Across each end of our tracked robot run three bars that meet obstacles before the hull does. We need 60 a year, all alike.

Each bar spans two side plates whose inner faces are 340 mm apart. Against each of these faces stands an aluminium block that offers a flat seat, 44 mm high and 30 wide, centred 155 mm from the middle. The seat has four M4 threads, at ±6 across and ±7.5 in height from its centre.

When the robot pushes a flat obstacle, up to 3.5 kN spreads over one bar. Crews also grab the bars with gloved hands. A bent bar should be quick to change outdoors. Neighbouring bars leave about 60 mm of height for each.

A plain flat bar is the quickest thing to replace, and here it is strong enough. I cut it by laser from 10 mm 6061-T6, 339 × 52 mm, so it drops between the side plates with 0.5 mm at each end.

Taken as simply supported over the 298 mm between the inner screws, the spread 3.5 kN gives 3,500 × 298 / 8 = 130 N m. On 52 × 10² / 6 = 867 mm³ that is 150 MPa, against a yield of about 275. The same force on one point in mid-span would double it to 300 MPa and bend the bar. I accept that, because eight M4 screws release it from the front.

In plain holes the cap heads would stand 4 mm in front of the bar, where obstacles can batter their sockets and gloves can snag. So I counterbore each hole from the front, 8 mm wide and 5 mm deep, which puts the heads 1 mm below the face. M4 × 12 screws then reach 7 mm into the blocks' 9.5 mm of thread.

The outline is broken by 0.4 mm on both faces for the hands that grip it.

The part in CadQuery (millimetres):

```python
"""Bumper bar."""

import cadquery as cq

METRIC = {3: (0.5, 3.4, 5.5, 5.7, 1.65, 2.5), 4: (0.7, 4.5, 7, 7.6, 2.2, 3), 5: (0.8, 5.5, 8.5, 9.5, 2.75, 4),
          6: (1, 6.6, 10, 10.5, 3.3, 5), 8: (1.25, 9, 13, 14, 4.4, 6), 10: (1.5, 11, 16, 17.5, 5.5, 8),
          12: (1.75, 13.5, 18, 21, 6.6, 10)}
EDGE_BREAK = 0.4
SIDE_IN, SIDE_T = 158, 12
SIDE_OUT = SIDE_IN + SIDE_T
BUMPER_BLOCK, BAR_W, BAR_T = (22, 44, 30), 52, 10
BLOCK_FACE_SCREWS = [(y, z) for y in (-7.5, 7.5) for z in (-6, 6)]


def both_ends(points):
    return [(h * x, y) for h in (1, -1) for x, y in points]


BAR_HOLES = both_ends([(SIDE_OUT - BUMPER_BLOCK[2] / 2 + z, y) for y, z in BLOCK_FACE_SCREWS])

bar = (
    cq.Workplane("XY")
    .box(2 * SIDE_OUT - 1, BAR_W, BAR_T, centered=(True, True, False))
    .edges("|Z").fillet(1.5)
    .faces("|Z").edges().chamfer(EDGE_BREAK)
    .faces(">Z").workplane(origin=(0, 0, BAR_T))
    .pushPoints(BAR_HOLES)
    .cboreHole(METRIC[4][1], METRIC[4][2] + 1, 5)  # the heads lie 1 below the front face
)

result = bar
```
